We need the floor of an indoor stabilizer cabinet, 125 kg, that rolls on castors. Datum: middle of the underside; x right, y rear, z up.

- Corner posts, outer faces at x ±230 and y ±295, reach down round its corners to z 0 and are welded to it. Each covers 28 mm of the front or rear and 40 mm of the side.
- Door and panel openings begin at z 40. The rear panel lies 18 mm in.
- The door's lower pivot, 4.8 mm thick, enters from above at (-191.8,-287.8) and brings 40 N.
- Castors at (±176,±250) have M6 bolts at ±37 and ±22.5 from their middles.
- Two angles on the floor, x 125 to 226 each side and y ±262, carry the 90 kg rack. They hold threads for the castor bolts they cover.
- A cable box, 140 x 80 mm with 1.2 mm walls, stands over an opening at (45,-225).

At a door sill, two diagonal castors may carry 63 kg each. Yearly: 1,500.

The base has to join four posts, take the castors and hold the door's pivot. It is laser cut and folded from 1.21 mm steel, and powder coated with the welded frame.

Four walls, 40 mm high, make the floor a tray and serve as sills. They stop 28 or 40 mm short of each corner, where the posts close it. Their top edges turn in by 18 mm. That stiffens the sills, reaches the rear panel and gives the pivot a surface to stand on. The 5 mm pivot hole is drilled after folding, because its edge is only 2.3 mm from the bend and folding could pull it out of round.

Of the sixteen 8 mm castor holes, the eight nearest front and rear take weld nuts. The other eight let bolts through to the angles above.

The cable opening is 132 x 72 mm. It leaves 4 mm of floor under the box's edge, so the 1.2 mm walls stand wholly on metal.

The model, in CadQuery:

```python
"""Base. Tray whose four walls are the sills; its underside is z = 0."""

import cadquery as cq

SHEET = 1.21
WELD_NUT_HOLE = 8
WIDTH, DEPTH = 460, 590
FRONT = -DEPTH / 2
STILE = 28
SILL = 40
POST_SIDE = 40
REVEAL = 18
OPENING_W, OPENING_D = WIDTH - 2 * STILE, DEPTH - 2 * POST_SIDE
GLAND_BOX, GLAND_BOX_AT, GLAND_BOX_LAP = (140, 80, 50), (45, -225), 4  # raised, so that a cable of 25 bends under it on a radius of 115
CASTOR_X, CASTOR_Y = 176, 250
CASTOR_HOLES = (74, 45)
DOOR_GAP = 3
DOOR_W = OPENING_W - 2 * DOOR_GAP
BUSH_D = 12
PIN_HOLE = 5
HINGE_IN = SHEET + BUSH_D / 2
HINGE_X, HINGE_Y = HINGE_IN - DOOR_W / 2, FRONT + HINGE_IN
SIDES = (-1, 1)
CORNERS = [(sx, sy) for sy in SIDES for sx in SIDES]  # front left, front right, rear left, rear right


def folded(plane, span, run):
    """Floor, two walls and their lips, bent from one sheet with an inner radius of its thickness."""
    middle = cq.Workplane(plane).center(0, SILL / 2)
    core = (span - 4 * SHEET, SILL - 4 * SHEET)
    outside = middle.rect(*core).offset2D(2 * SHEET).extrude(run / 2, both=True)
    inside = middle.rect(*core).offset2D(SHEET).extrude(run / 2, both=True)
    mouth = (
        cq.Workplane(plane)
        .center(0, SILL)
        .rect(span - 2 * REVEAL, 4 * SHEET)
        .extrude(run / 2, both=True)
    )
    return outside.cut(inside).cut(mouth)


CASTOR_BOLTS = [(sx * CASTOR_X + i * CASTOR_HOLES[0] / 2, sy * CASTOR_Y + j * CASTOR_HOLES[1] / 2) for sx, sy in CORNERS for i, j in CORNERS]

floor = cq.Workplane("XY").box(
    WIDTH - 4 * SHEET - 1, DEPTH - 4 * SHEET - 1, SHEET, centered=(True, True, False)
)
castor_holes = cq.Workplane("XY").pushPoints(CASTOR_BOLTS).circle(WELD_NUT_HOLE / 2).extrude(SHEET)
pin_hole = cq.Workplane("XY", origin=(HINGE_X, HINGE_Y, SILL)).circle(PIN_HOLE / 2).extrude(-SHEET)
gland_opening = (
    cq.Workplane("XY")
    .center(*GLAND_BOX_AT)
    .rect(GLAND_BOX[0] - 2 * GLAND_BOX_LAP, GLAND_BOX[1] - 2 * GLAND_BOX_LAP)
    .extrude(SHEET)
    .edges("|Z")
    .fillet(GLAND_BOX_LAP)
)

result = (
    folded("XZ", WIDTH, OPENING_D)
    .union(folded("YZ", DEPTH, OPENING_W))
    .union(floor)
    .cut(castor_holes)
    .cut(pin_hole)
    .cut(gland_opening)
)
```
